- A tilting cradle carries the mast of a wall plastering machine. This piece hangs under the cradle and holds one of its two pivot bushes.
- Datum: the pivot axis, which is horizontal.
- Above: the flat underside of a steel member 44.45 mm wide, 42.2 mm over the axis.
- Bush: bronze, 25.05 mm outside, 19 mm long under a 3 mm rim. It is pressed in and must not turn.
- The piece passes through a floor opening 64 mm wide and 33 mm long along the axis, 22 to 27 mm above the axis, and tilts ±3° in it.
- Load from the cradle: up to 5 kN downward at the front bush, and up to 1.5 kN upward at the rear one, since the mast overhangs the front.
- Both bushes must share one axis.
- Yearly need: 400.

The load runs straight up or down between the cradle and the pin, so a plain upright block is enough. It is sawn from S235 flat bar and welded under the cradle.

The bar is 19.05 mm thick, which supports the bush over its full 19 mm. Its 44.45 mm width matches the member above and leaves almost 10 mm to each side of the floor opening, ample for 3° of tilt. It reaches 22.2 mm below the axis, so 9.7 mm of metal remains under and beside the 25 mm seat. Downward load presses the metal above the bush onto it with 5,000 / (25 × 19) = 11 MPa. Upward load pulls on the two side webs, 2 × 9.7 × 19 = 370 mm², where 1.5 kN makes 4 MPa.

Welding would distort a finished seat. The bore is reamed afterwards, in line with its partner, and then has 0.05 mm of press. Chamfers of 0.5 mm lead the bush in.

The model, in CadQuery:

```python
"""Cradle cheek."""

import cadquery as cq

BAR_19 = 19.05
TUBE = 44.45
LEAD_IN = 0.5
DECK_Z = 335
ROLL_Z = DECK_Z - TUBE / 2
CRADLE_Z = 355
BUSH_D = 25


def make_cradle_cheek():
    return (
        cq.Workplane("XY", origin=(0, 0, -TUBE / 2))
        .box(TUBE, BAR_19, CRADLE_Z - ROLL_Z + TUBE / 2, centered=(True, True, False))
        .faces("<Y")
        .workplane(origin=(0, 0, 0))
        .hole(BUSH_D)
        .edges("%CIRCLE")
        .chamfer(LEAD_IN)
    )


result = make_cradle_cheek()
```
